The return wheel of a belt drive turns on this part, which itself stands still. Distances are from its middle, in mm.

- Wheel: two bearings 20 × 42 × 12. Their outer rings sit against shoulders at ±19.5, and the shoulders' bore is 38. The bearings must not be squeezed endways.
- Supports: a slot 16 wide on each side, from 38.5 to 58.5, in which the ends slide along the belt.
- An M8 set screw through each end, at ±48, pushes against the support to tension the belt.
- Load: up to 3,710 N, across the axis and along those screws.
- Adjusted with hex keys now and then; dry halls.
- 2,000 a year.

Each bearing passes on 1,855 N at 25.5 from the middle, and the set screw takes it at 48. The bending moment is 1,855 × 22.5 = 41,700 N mm, which makes 53 N/mm² in the 20 mm bearing seat. The axle doesn't turn, so the load hardly alternates, and C45 as delivered is enough.

It is turned from both ends. The middle is 25 in diameter and 38.8 long, 0.2 shorter than the distance between the wheel's shoulders, so the inner rings float and nothing squeezes the balls. The bearing seats are ground to 19.99 for a sliding fit, which the standing inner rings allow.

The ends are 15.9 in diameter to slide in the 16 mm slots. Their shoulders at 38.25 stay 0.25 clear of the supports. The M8 threads go right through the ends at ±48, where the bending has fallen to nothing.

The model, in CadQuery:

```python
"""Idler axle."""

import cadquery as cq

SIDES = (-1, 1)
LEAD = 0.5
SLIP = 0.1  # play of pieces that are laid in
IDLER_SHOULDER_Y = 19.5
AXLE_BODY_D, AXLE_SEAT_D, AXLE_END_D = 25, 19.99, 15.9  # seats h6
AXLE_BODY_L = 2 * (IDLER_SHOULDER_Y - SLIP)  # the inner rings float, so that nothing preloads the balls
MOUNT_Y = 48.5
MOUNT_T = 20
AXLE_PLAY = 0.25
AXLE_SHOULDER, AXLE_TIP = MOUNT_Y - MOUNT_T / 2 - AXLE_PLAY, MOUNT_Y + MOUNT_T / 2
TENSION_Y = 48
TENSION_M = 8


def axle_section(stock=0):
    """One half, from the body outward; stock is what is left for grinding."""
    bearing, stub = AXLE_SEAT_D / 2 + stock, AXLE_END_D / 2
    return [(AXLE_BODY_D / 2, AXLE_BODY_L / 2), (bearing, AXLE_BODY_L / 2), (bearing, AXLE_SHOULDER - LEAD - stock), (bearing - LEAD - stock, AXLE_SHOULDER),
            (stub, AXLE_SHOULDER), (stub, AXLE_TIP - LEAD), (stub - LEAD, AXLE_TIP)]


half = [*axle_section(), (0, AXLE_TIP)]
axle = (
    cq.Workplane("XZ")
    .polyline([*half, *[(r, -z) for r, z in reversed(half)]])
    .close()
    .revolve(360, (0, 0), (0, 1))
)
tension_holes = (
    cq.Workplane("YZ")
    .pushPoints([(0, s * TENSION_Y) for s in SIDES])
    .circle(TENSION_M / 2)
    .extrude(AXLE_BODY_D, both=True)
)

result = axle.cut(tension_holes)
```
